Earthed metal walls squeeze the insulated conductors of a busbar tee from front and rear. A sheet has to separate each pair of walls from the conductors. All positions are from the crossing of the run's and the branch's centre lines.
- The run's wall covers 190 mm each way and 56 mm up and down. The branch's wall covers 56 mm to each side, from 57 to 170 mm up.
- The conductors' own film and a cover sheet give 1 mm of insulation at the junction; 1.5 mm is required to earth there.
- Thirteen M5 bolts pass through. On the run: 45.5 mm below the centre line at 0, and 45.5 mm above and below it at ±72 and ±170 mm. On the branch: 45.5 mm to each side, at 72 and 150 mm up.
- The conductors bend outward from 197.5 mm along the run and 177.5 mm up the branch.
- Heat leaves through this sheet; conductors may reach 105 °C.
- 1,000 a year, for an 8 kV impulse rating.

Half a millimetre is missing between conductor and wall, and every extra tenth would hold back heat, so the sheet is 0.5 mm polyester film.

It is one T-shaped piece. The two walls meet with a 1 mm gap just above the run, and a sheet in two parts would put its own seam near that gap.

The T is 112 mm wide on both arms, as wide as the walls, so it also covers the strip outside the conductors where the bolts pass. It reaches 196 mm along the run and 176 mm up the branch. That is 6 mm past the walls' ends, so their sawn edges can't touch the conductors' film, and it still stops 1.5 mm before the conductors bend outward.

The thirteen holes are 6 mm, 0.5 mm clear all round an M5 bolt, with 7.5 mm of film left to the nearest long edge. Outline and holes are die cut in the same stroke, which keeps the holes in line with the walls'.

The model, in CadQuery:

```python
"""Liner."""

import cadquery as cq

SIDES = (-1, 1)
MAIN_ARM = 400  # centre to the bars' tips
BRANCH_ARM = 380
SHELF_TOP = 51
LINER = 0.5
LINER_HOLE = 6
FILM_BACK = 204  # from the tip to the end of wraps and liners
WALL_PAD = 5  # the walls reach this far past SHELF_TOP
WALL_TOP = SHELF_TOP + WALL_PAD
WALL_BACK = 210  # from the tip
MAIN_WALL_END = MAIN_ARM - WALL_BACK
BRANCH_WALL_END = BRANCH_ARM - WALL_BACK
DRAW_Z = 45.5
DRAW_FIRST, DRAW_BACK = 72, 20  # from the tee's centre and from the wall's end
MAIN_DRAWS = [(0, -DRAW_Z), *[(way * x, edge * DRAW_Z) for way in SIDES for edge in SIDES
                              for x in (DRAW_FIRST, MAIN_WALL_END - DRAW_BACK)]]
BRANCH_DRAWS = [(x, edge * DRAW_Z) for edge in SIDES for x in (DRAW_FIRST, BRANCH_WALL_END - DRAW_BACK)]


def both_sides(half):
    """A closed outline from the half whose first coordinate is positive."""
    return [*half, *[(-y, z) for y, z in reversed(half)]]


def tee_outline(half, back):
    """A flat T along the stack, its branch toward +y."""
    run, branch = MAIN_ARM - back, BRANCH_ARM - back
    return both_sides([(run, -half), (run, half), (half, half), (half, branch)])


def liner_holes():
    return [*MAIN_DRAWS, *[(z, x) for x, z in BRANCH_DRAWS]]


liner = (
    cq.Workplane("XY")
    .polyline(tee_outline(WALL_TOP, FILM_BACK))
    .close()
    .pushPoints(liner_holes())
    .circle(LINER_HOLE / 2)
    .extrude(LINER / 2, both=True)
)

result = liner
```
